A left thumb drives one half of a pair of scissors through this handle, with up to 150 N. Positions are from the pivot, x toward the tips, z = 0 between the blades. It holds a 1.8 mm steel tang lying at z = 0 to 1.8, with corners (-21, 11.6), (-41, 17.2), (-53, 26.5), (-52, 15.5), (-63, 9.6) and (-22.8, 4.4), and 3 mm holes at (-35, 11) and (-44, 13.5). Its loop surrounds an egg-shaped opening of 37 x 25 mm centred at (-75, 29), with a soft lining 3 to 5 mm wide that must not come out. Shut, it stops against the other handle at (-74.5, 6.3), on a face sloping 9 degrees down toward the tips. Below z = 0 the other blade's back runs from (-8, 7.7) to (-22.5, -2), and must swing clear through 60 degrees. The scissors fit a slot 12 mm deep. Make 500,000 a year.

The handle has to grip a flat tang for good, so it is injection moulded round it in 30% glass-filled polypropylene, which is stiff and takes damp. Plastic fills the two holes and closes round the tang's waist.

The body is 7.3 mm thick at its front end and grows slightly toward the loop. At x = -40 that leaves 2 mm over the tang's outer face. The mould parts at z = 0, and the body's edges round away from there, which gives draft and a smooth grip.

Inside the loop runs a 4 mm thick rib, about a third of the lining's width in height. It stiffens the loop and keys the lining.

A lug 5.5 mm thick reaches down to the stop face. Its flat of about 30 mm² sees 160 N, or 5 MPa once the drafted faces have bedded in. The nose is slanted at 41 degrees, so the other blade passes.

CAD program (FreeCAD, mm):

```python
"""Thumb handle."""

import math

import FreeCAD as App
import Part
from FreeCAD import Vector

BLADE_T = 1.8  # ground from 2.2 mm strip
TIP = 93
THUMB_BLADE = [(-9.7, -8.3, 1), (53, -5.5, 600), (TIP, -1.2, 1), (TIP, 1.25, 1), (52, 5.25, 1600), (-16.5, 8.8, 3)]
THUMB_TANG = [(-21, 11.6, 5), (-41, 17.2, 20), (-53, 26.5, 1.5), (-52, 15.5, 10), (-63, 9.6, 1.5), (-22.8, 4.4, 4)]
TANG_HOLE = 3  # the handle's plastic keys through two in each tang
THUMB_KEYS = [(-35, 11), (-44, 13.5)]
THUMB = dict(
    outline=[(-8, 9.8, 1.4), (-22.5, 13.9, 1.6), (-35, 17.4, 1.8), (-46, 23.5, 2), (-53.3, 32, 2.2), (-59.3, 40.5, 2.4),
             (-71, 49.4, 2.6), (-82, 51.9, 2.6), (-94, 46.7, 2.5), (-100.4, 32.5, 2.4), (-96.4, 19.5, 2.4), (-88, 12, 2.4),
             (-76, 8.2, 2.2), (-64.5, 7.7, 2.2), (-51, 6.3, 2.2), (-36.5, 4.3, 1.9), (-18, 1.8, 1.5)],
    nose=((-21.5, 3.1), 41),
    opening=[(-76, 15.5, 3.6), (-68, 14.8, 3.4), (-62, 15.6, 3.1), (-58, 18.5, 3), (-57.8, 23, 2.8), (-61.3, 30, 2.9),
             (-69, 38.8, 3.1), (-80, 43.2, 3.9), (-89.4, 38.5, 4.9), (-91.6, 28.5, 4.2), (-86, 20.1, 3.7)],
    stop=[(-9, 4.5, 0), (-9, 2.8, 0), (-5.4, 1.7, 3), (-3.5, 0, 0.8), (3.6, 0, 0.8), (5, 2.5, 3), (8, 3.4, 0), (8, 4.5, 0)],
    rib=0.3,  # share of the ring's width
)
HALF_T, TAPER = 3.6, 0.006  # half the thickness at the pivot, and its growth toward the loops
CROWN = [(0, 0), (0.3, 0.04), (0.6, 0.16), (0.82, 0.36), (0.96, 0.68), (1, 1)]  # shares of height and of rounded edge
NOSE_R = 1
STOP_AT, STOP_SLANT = (-74.5, 6.3), -9  # where lug and pad meet
STOP_T, STOP_DRAFT, STOP_R = 5.5, 1, 0.4
RIB_T, RIB_SLOPE, SEAT_DRAFT = 4, 0.4, 0.15  # a rib stiffens each loop and keys the ring; its flanks rise to its root


def outline(corners, inset=0):
    """A closed outline through corners (x, y, radius); an inset moves a counterclockwise one inward."""
    points = [Vector(x, y, 0) for x, y, _ in corners]
    edges = []
    for i, (_, _, radius) in enumerate(corners):
        p = points[i]
        back = (points[i - 1] - p).normalize()
        ahead = (points[(i + 1) % len(points)] - p).normalize()
        half = back.getAngle(ahead) / 2
        inward = (back + ahead).normalize()
        shift = inset if back.cross(ahead).z < 0 else -inset
        p = p + inward * (shift / math.sin(half))
        if radius:
            radius -= shift
        start = p + back * (radius / math.tan(half))
        if i:
            edges.append(Part.makeLine(end, start))
        else:
            first = start
        end = p + ahead * (radius / math.tan(half))
        if radius:
            middle = p + inward * (radius / math.sin(half) - radius)
            edges.append(Part.Arc(start, middle, end).toShape())
    edges.append(Part.makeLine(end, first))
    return Part.Wire(edges)


def make_thumb_blade():
    """The blade's flat blank with its tang."""
    blade = Part.Face(outline(THUMB_BLADE + THUMB_TANG)).extrude(Vector(0, 0, BLADE_T))
    holes = [Part.makeCylinder(TANG_HOLE / 2, BLADE_T, Vector(x, y, 0)) for x, y in THUMB_KEYS]
    return blade.cut(holes)


def level(share, more=0):
    """The plane at that share of a handle's half thickness, and so much more."""
    tilt = math.degrees(math.atan(share * TAPER))
    return App.Placement(Vector(0, 0, share * HALF_T + more), App.Rotation(Vector(0, 1, 0), tilt))


def spline(points, knots, seam=None):
    """The cubic spline through points at the knots; seam is its derivative at both ends."""
    curve = Part.BSplineCurve()
    if seam is None:
        curve.interpolate(Points=points, Parameters=knots)
        return curve

    steps = [b - a for a, b in zip(knots, knots[1:])]
    inner = range(1, len(points) - 1)
    slopes = [seam] * len(points)
    for _ in range(60):  # settles on continuous curvature
        for i in inner:
            h, k = steps[i - 1], steps[i]
            pull = (points[i] - points[i - 1]) * (3 * k / h) + (points[i + 1] - points[i]) * (3 * h / k)
            slopes[i] = (pull - slopes[i - 1] * k - slopes[i + 1] * h) * (0.5 / (h + k))

    poles = [points[0], points[0] + seam * (steps[0] / 3)]
    for i in inner:
        h, k = steps[i - 1], steps[i]
        a = points[i - 1] + slopes[i - 1] * (h / 3)
        b = points[i] - slopes[i] * (h / 3)
        poles.append(b + (b - a) * (k / h))
    poles += [points[-1] - seam * (steps[-1] / 3), points[-1]]
    curve.buildFromPolesMultsKnots(poles, [4] + [1] * len(inner) + [4], knots, False, 3)
    return curve


def contour(rows, share, more=0, closed=True):
    """The curve through the rows, moved outward by that share of each row's width, and so much more."""
    rows = rows + rows[:1] if closed else rows
    points = [Vector(x, y, 0) for x, y, _ in rows]
    knots = [0.0]
    for a, b in zip(points, points[1:]):
        knots.append(knots[-1] + (b - a).Length)
    seam = (points[1] - points[-2]).normalize() if closed else None
    curve = spline(points, knots, seam)
    moved = []
    for p, knot, row in zip(points, knots, rows):
        along = curve.tangent(knot)[0]
        moved.append(p + Vector(along.y, -along.x, 0) * (share * row[2] + more))
    return spline(moved, knots, seam)


def loop_loft(shape, sections):
    """A solid through contours of a loop's opening, each given as (plane, share, more)."""
    wires = []
    for plane, share, more in sections:
        wire = Part.Wire([contour(shape["opening"], share, more).toShape()])
        wire.Placement = plane
        wires.append(wire)
    return Part.makeLoft(wires, True, True)


def seat(shape):
    """Front half of the room in a loop: a drafted wall with the rib at its foot."""
    return loop_loft(shape, [(level(0), 1 - shape["rib"], -SEAT_DRAFT), (level(0, RIB_T / 2), 1 - shape["rib"], 0),
                             (level(0, RIB_T / 2 + RIB_SLOPE), 1, -SEAT_DRAFT), (level(1), 1, 0)])


def stop(shape):
    """Front half of a closing stop."""
    height = STOP_T / 2
    foot = outline(shape["stop"])
    top = outline(shape["stop"], height * math.tan(math.radians(STOP_DRAFT)))
    top.translate(Vector(0, 0, height))
    body = Part.makeLoft([foot, top], True, True)
    body = body.makeFillet(STOP_R, [e for e in body.Edges if e.BoundBox.ZMin > height - 0.01])
    body.Placement = App.Placement(Vector(*STOP_AT, 0), App.Rotation(Vector(0, 0, 1), STOP_SLANT))
    return body


def nose_corner(side, base, up, outer, inner):
    """The side's parameter where the nose's rounding touches it, and the rounding's centre."""
    for _ in range(60):
        u = (outer + inner) / 2
        along = side.tangent(u)[0]
        centre = side.value(u) + Vector(-along.y, along.x, 0) * NOSE_R
        if (centre - base).dot(up) < NOSE_R:
            outer = u
        else:
            inner = u
    return u, centre


def nose_section(side, base, up):
    """The side's curve, closed by the straight nose through base with rounded corners."""
    last = side.LastParameter
    u0, centre0 = nose_corner(side, base, up, 0.0, 0.1 * last)
    u1, centre1 = nose_corner(side, base, up, last, 0.9 * last)
    start, end = side.value(u0), side.value(u1)
    foot0, foot1 = centre0 - up * NOSE_R, centre1 - up * NOSE_R
    middle0 = centre0 + (start + foot0 - centre0 * 2).normalize() * NOSE_R
    middle1 = centre1 + (end + foot1 - centre1 * 2).normalize() * NOSE_R
    return Part.Wire([
        side.toShape(u0, u1),
        Part.Arc(end, middle1, foot1).toShape(),
        Part.makeLine(foot1, foot0),
        Part.Arc(foot0, middle0, start).toShape(),
    ])


def grip(shape):
    """Front half of a handle's outer body."""
    nose, angle = shape["nose"]
    up = Vector(-math.sin(math.radians(angle)), math.cos(math.radians(angle)), 0)
    wires = []
    for rise, share in CROWN:
        side = contour(shape["outline"], -share, closed=False)
        section = nose_section(side, Vector(*nose, 0) + up * (share * NOSE_R), up)
        section.Placement = level(rise)
        wires.append(section)
    return Part.makeLoft(wires, True, False, False, 8).fuse(stop(shape))


shape = THUMB
tang = make_thumb_blade()

half = grip(shape).cut(seat(shape))
result = half.fuse(half.mirror(Vector(0, 0, 0), Vector(0, 0, 1))).cut(tang)
Part.show(result)
```
